- Base plate of a gantry carriage; a vertical ram passes through it.
- Datum: the ram's axis. x is the travel direction.
- Four guide blocks below, at x ±250, y ±310, M8 on 40 x 40. A 3 mm seat is cast on the plate for each; grease nipples at x ±194.5.
- Two 15 mm side plates, centred at y ±153.5, stand on it and hang through it, x ±95. Ram and rack need x up to 140; the pinion stays below the plate.
- Belt clamp below: six M8 at x -70, 0, 70 and y 190, 260.
- Lift drive below: four M12 at x 208, 278 and y -55, 95, adjustable ±3 in x.
- Cable passage at x -170, y -226.
- Earth screw at x 290, y -110: tapped M6, on a spot kept free of paint.
- Beams stand at y ±350.
- Load on one block: 5.6 kN in an emergency stop; about 20 kN if a control fault runs the carriage into its end absorbers.
- 12 a year.

Everything bolts or welds to one level, so I use a flat plate, 660 x 690 x 20. It leaves 5 to each beam. S355 is laser-cut and welds well to the side plates.

The window for ram and side plates, x -95 to 140, is what weakens it. Left of it, beside an 80 mm opening, 155 mm of plate remain. A block's 5.6 kN acts 149 outside the side plate: 834 Nm over 155 x 20²/6 = 10,330 mm³, or 81 MPa. A 20 kN hit brings 2,980 Nm and 288 MPa. S355 of this thickness yields at 345, so both hold. A 15 mm plate in S235 would fold: the hit brings it 513 MPa against a yield of 235, and its section gives way fully at 13.7 kN. The plate is still inspected after such a hit.

The neighbours are drawn for 15 mm, so I ask their designers for three changes. The side plates' shoulders rise by 5. The two sloping cheeks that stand on the plate between them become 5 shorter. The screws through the plate grow by 5: to M8 x 30 at the guide blocks, M8 x 70 at the belt clamp and M12 x 35 at the lift drive.

The lift drive's screws pass through slots 6 mm longer than their width, which gives the ±3. Holes of 20 mm reach the grease nipples from above. The holes for blocks and belt clamp are drilled after welding, because the heat moves the plate. Its underside isn't milled, since the cast seats take up the distortion at the guide blocks. The lift drive has no such seat: it is shimmed until the pinion bears across the rack's full width.

The model, in build123d:

```python
"""Deck."""

from collections import namedtuple
from functools import cache
from build123d import *

Section = namedtuple("Section", "w h wall")  # a hollow section; its corner radius is twice the wall
CLEAR = {3: 3.4, 5: 5.5, 6: 6.6, 8: 9, 10: 11, 12: 13.5, 16: 17.5, 20: 24}  # clearance holes
CABLE_HOLE = 50
BED_T = 3
Guide = namedtuple("Guide", "w h pitch screw count cbore sunk block_w block_l top grid thread")
TRAVEL_GUIDE = Guide(28, 26, 80, 8, 54, 14, 12, 60, 97, 45, 40, 10)  # profile rail size 30, ISO 12090
LIFT_GUIDE = Guide(23, 22, 60, 6, 38, 11, 9, 48, 84, 40, 35, 8)  # profile rail size 25, ISO 12090
RAIL_Y = 310
NIPPLE_OUT = 7
GREASE_HOLE = 20
BELT_Y = 225
CLAMP_SCREWS = [(x, y) for x in (-70, 0, 70) for y in (-35, 35)]
RAM = Section(180, 180, 5)
STRIP_T = 10
LIFT_RAIL_Y = RAM.h / 2 + STRIP_T + BED_T
DECK_L, DECK_W, DECK_T = 660, 690, 20  # in S355; a 20 kN hit on one block bends it with 288 MPa
BLOCK_X = 250
SIDE_T, SIDE_Y = 15, LIFT_RAIL_Y + LIFT_GUIDE.top + BED_T
TONGUE = 95
WINDOW_X = (-TONGUE, 140)
DRIVE_SLOT = 6
DRIVE_SCREWS = [(x, y) for x in (208, 278) for y in (-55, 95)]
DECK_HOLE, DECK_EARTH = (-170, -226), (290, -110)
Z = Vector(0, 0, 1)
STANDING = (Align.CENTER, Align.CENTER, Align.MIN)
CUT = Mode.SUBTRACT


def rods(points, along, d, length, mode=Mode.ADD):
    """Cylinders that start at the points and run along a direction."""
    with Locations(*[Plane(Vector(p), z_dir=along) for p in points]):
        Cylinder(d / 2, length, align=STANDING, mode=mode)


def holes(points, along, d, depth):
    rods(points, along, d, depth, CUT)


def about(size):
    return -size / 2, size / 2


def grid(a, b=None):
    """The four corners of a hole pattern."""
    return [(x, y) for x in about(a) for y in about(b or a)]


def nipple_x(guide):
    return guide.block_l / 2 + NIPPLE_OUT


def deck_screws():
    return [(bx + x, by + y) for bx, by in grid(2 * BLOCK_X, 2 * RAIL_Y) for x, y in grid(TRAVEL_GUIDE.grid)]


@cache
def make_deck():
    with BuildPart() as deck:
        with BuildSketch():
            RectangleRounded(DECK_L, DECK_W, 5)
            with Locations((sum(WINDOW_X) / 2, 0)):
                Rectangle(WINDOW_X[1] - WINDOW_X[0], 2 * (SIDE_Y + SIDE_T) + 0.4, mode=CUT)
            with Locations((-255, 0)):
                RectangleRounded(80, 380, 30, mode=CUT)
            with Locations((55, -255)):
                RectangleRounded(170, 100, 30, mode=CUT)
            with Locations(*DRIVE_SCREWS):
                SlotCenterToCenter(DRIVE_SLOT, CLEAR[12], mode=CUT)
        extrude(amount=DECK_T)
        holes(deck_screws() + [(x, BELT_Y + y) for x, y in CLAMP_SCREWS], Z, CLEAR[8], DECK_T)
        holes(grid(2 * (BLOCK_X - nipple_x(TRAVEL_GUIDE)), 2 * RAIL_Y), Z, GREASE_HOLE, DECK_T)
        holes([DECK_HOLE], Z, CABLE_HOLE, DECK_T)
        holes([DECK_EARTH], Z, 6, DECK_T)
    return deck.part


result = make_deck()
```
